Design the middle one of three concentric shafts in a robot's forearm; it carries up to 33 N m at 1,660 rpm to the wrist's bend gear. Distances run back from the wrist centre. A mitre gear with a 35 mm pilot and a splined bore (module 0.8, 42 teeth) lies from 27 to 43.5 mm, with 0.5 mm of shims on each side. Two bearings of 35 mm bore lie at 44 to 61 and 184 to 205 mm. A lip seal for a 38 mm shaft sits at 257 to 264 mm, and is already in place when this shaft slides in, rear end first. The driving gear's splines (module 0.8, 43 teeth) lie at 724 to 744 mm and must let the shaft float; its hub, of 37 mm bore, reaches forward to 692.5 mm. Outside runs a tube of 40 mm bore, inside a 20 mm rod. The rod's 24 mm needle bearing is at 36 to 48 mm, its 3 mm seal just behind, and its 28 mm ball bearing at 737 to 744 mm. It works in oil; 300 are made a year.

The neighbours leave a ring between 20 and 40 mm, so the tube is 38 mm outside and 22 mm inside, with 1 mm of room on each face. It is 725.5 mm long, turned and bored from tempered 42CrMo4, with the splines hobbed afterwards.

Strength is no issue. The front splines end in a relief of 31.4 mm over a 24 mm bore, where 33 N m gives 32,900 / 4,004 = 8 MPa of shear.

A single 35 mm journal carries both bearings and the mitre gear's pilot, which keeps them in line. A circlip groove in front retains the gear. This end locates the shaft, and the rear splines are free to slide. Right behind the rear bearing, at 205 mm, a 38 mm shoulder would be too low: the bearing, a 6307, has corners of at least 1.5 mm, so its flat face only begins at 38 mm. The shoulder therefore lies at 207.5 mm, and a support ring of 35 x 45 x 2.5 mm goes between it and the bearing. The outer tube begins at 213 mm and leaves room for it.

The rear splines are 35.8 mm across, so they pass the 38 mm seal without touching its lip. A short cone in front of them then lifts the lip onto the shaft. Tempered bar is too soft for the lip's track: it has about 30 HRC, and a lip seal asks for 45 or more. From 250 to 270 mm the shaft is therefore induction hardened to 55 HRC and plunge ground. The bore opens to 24 mm in front and 28 mm behind for the rod's bearings.

CAD program (CadQuery, mm):

```python
"""J5 tube. z = 0 lies 925 mm behind the wrist centre, and z points toward it."""

import math
import cadquery as cq

FOREARM = 925  # z of the wrist centre
EDGE = 0.5  # chamfer of turned edges
SNUG = 0.01  # on a shaft under a bearing or a keyed hub, and off a bearing's seat
BACKLASH = 0.16


def polar(r, angle):
    return r * math.cos(math.radians(angle)), r * math.sin(math.radians(angle))


def evenly(count, first=0):
    return [first + 360 * k / count for k in range(count)]


J4_PILOT_H = 4
MOTOR_COLLAR = 15
WRIST_MOTOR_X = 154
J5_PINION_Z0 = 12
J4_X = 716


def rod(d, z0, z1):
    return cq.Workplane("XY", origin=(0, 0, z0)).circle(d / 2).extrude(z1 - z0)


def outside_of(d, z0, z1):
    """What a groove takes away, down to this diameter."""
    return cq.Workplane("XY", origin=(0, 0, z0)).circle(d / 2 + 40).circle(d / 2).extrude(z1 - z0)


CLIP_30_D, CLIP_30_GROOVE, CLIP_30_SLOT = 30, 28.6, 1.6
SNAP_RING_D, SNAP_RING_GROOVE, SNAP_RING_SLOT = 28, 28.8, 1.3  # SB 28, without lugs
# Involute splines, with a relief for the hob behind them
SPLINE_MODULE = 0.8
SPLINE_35_TEETH, SPLINE_35_TIP, SPLINE_35_RELIEF, SPLINE_35_RUN_OUT = 42, 34.8, 31.4, 8
SPLINE_36_TEETH, SPLINE_36_TIP, SPLINE_36_RELIEF, SPLINE_36_RUN_OUT = 43, 35.8, 32.2, 9
SHIM = 0.5


def stepped(z, *steps, inside=False, edge=EDGE):
    """Points along (d, end) steps that begin at z, with every outside corner chamfered. (d, end, (rise, length)) begins with a cone for a seal's lip."""
    out, points = (-1 if inside else 1), []
    for k, (d, end, *cone) in enumerate(steps):
        first, last = (min(edge, max(0, out * (d - steps[n][0]) / 2)) if 0 <= n < len(steps) else edge for n in (k - 1, k + 1))
        rise, length = cone[0] if cone else (first, first)
        points += [(d / 2 - out * rise, z), (d / 2, z + length), (d / 2, end - last), (d / 2 - out * last, end)]
        z = end
    return list(dict.fromkeys((round(r, 6), round(z, 6)) for r, z in points))


def bored(z, *steps, edge=EDGE):
    return stepped(z, *steps, inside=True, edge=edge)


def half_tooth(module, teeth, r):
    """The angle from the middle of an involute tooth of 20 degrees to its flank, at this radius."""
    pitch_r = module * teeth / 2

    def involute(radius):
        pressure = math.acos(min(pitch_r * math.cos(math.radians(20)) / radius, 1))
        return math.degrees(math.tan(pressure) - pressure)

    return 90 / teeth - math.degrees(BACKLASH / 4 / pitch_r) + involute(pitch_r) - involute(r)


def tooth_gaps(module, teeth, z0, z1):
    """The gaps between involute teeth, one of the teeth on +x."""
    pitch_r = module * teeth / 2
    root_r, over_r = pitch_r - 1.25 * module, pitch_r + 1.2 * module

    def flank(r, side):
        return polar(r, 180 / teeth + side * (180 / teeth - half_tooth(module, teeth, r)))

    radii = [root_r + (over_r - root_r) * k / 4 for k in range(5)]
    low = [flank(r, -1) for r in radii]
    high = [flank(r, 1) for r in reversed(radii)]
    gap = (
        cq.Workplane("XY", origin=(0, 0, z0))
        .moveTo(*low[0])
        .spline(low[1:], includeCurrent=True)
        .lineTo(*high[0])
        .spline(high[1:], includeCurrent=True)
        .close()
        .extrude(z1 - z0)
    )
    return cq.Compound.makeCompound([gap.rotate((0, 0, 0), (0, 0, 1), angle).val() for angle in evenly(teeth)])


MITRE_BORE, MITRE_FRONT, MITRE_BACK = 35, 27, 43.5
MITRE_LIP = 2.4  # the shaft beyond the circlip
MITRE_PILOT = 2

PINION_X = WRIST_MOTOR_X + MOTOR_COLLAR
J5_GEAR_X = PINION_X + J5_PINION_Z0
J5_HUB_END = 232.5
J5_SPLINE_END = 201
ROD_BEARING_X = J5_GEAR_X
ROD_SEAL_X = FOREARM - 51
SUPPORT_RING = 2.5  # thickness of the 35 x 45 ring between the rear bearing and the shoulder, which is too low for the bearing's corners

rear = ROD_BEARING_X - 4
shoulder = J4_X + J4_PILOT_H - SUPPORT_RING
pilot = FOREARM - MITRE_BACK + MITRE_PILOT
seat_end = FOREARM - MITRE_FRONT - SHIM
clip_face = FOREARM - MITRE_FRONT + SHIM
front = clip_face + CLIP_30_SLOT + MITRE_LIP

# The seal's track, from z = 655 to 675, is induction hardened to 55 HRC and plunge ground
outside = stepped(
    rear,
    (SPLINE_36_TIP, J5_HUB_END + 2.5),
    (38, shoulder, (1.1, 4)),
    (MITRE_BORE + SNUG, pilot),
    (SPLINE_35_TIP, seat_end),
    (CLIP_30_D, front),
    edge=0.3,
)
bore = bored(rear, (SNAP_RING_D - SNUG, ROD_BEARING_X + 7), (22, ROD_SEAL_X), (24 - 2 * SNUG, front), edge=0.3)

shaft = cq.Workplane("XZ").polyline(outside + bore[::-1]).close().revolve(360, (0, 0, 0), (0, 1, 0))

# Grooves of the circlips, and reliefs of the splines
spline_36_end = J5_SPLINE_END + 2
spline_35_start = pilot + SPLINE_35_RUN_OUT
shaft = (
    shaft.cut(outside_of(SPLINE_36_RELIEF, spline_36_end, spline_36_end + SPLINE_36_RUN_OUT))
    .cut(rod(SNAP_RING_GROOVE, ROD_BEARING_X - SNAP_RING_SLOT, ROD_BEARING_X))
    .cut(outside_of(CLIP_30_GROOVE, clip_face, clip_face + CLIP_30_SLOT))
    .cut(outside_of(SPLINE_35_RELIEF, pilot, spline_35_start))
)

# Splines
shaft = shaft.cut(tooth_gaps(SPLINE_MODULE, SPLINE_36_TEETH, rear - EDGE, spline_36_end))
shaft = shaft.cut(tooth_gaps(SPLINE_MODULE, SPLINE_35_TEETH, spline_35_start, seat_end + EDGE))

result = shaft
```
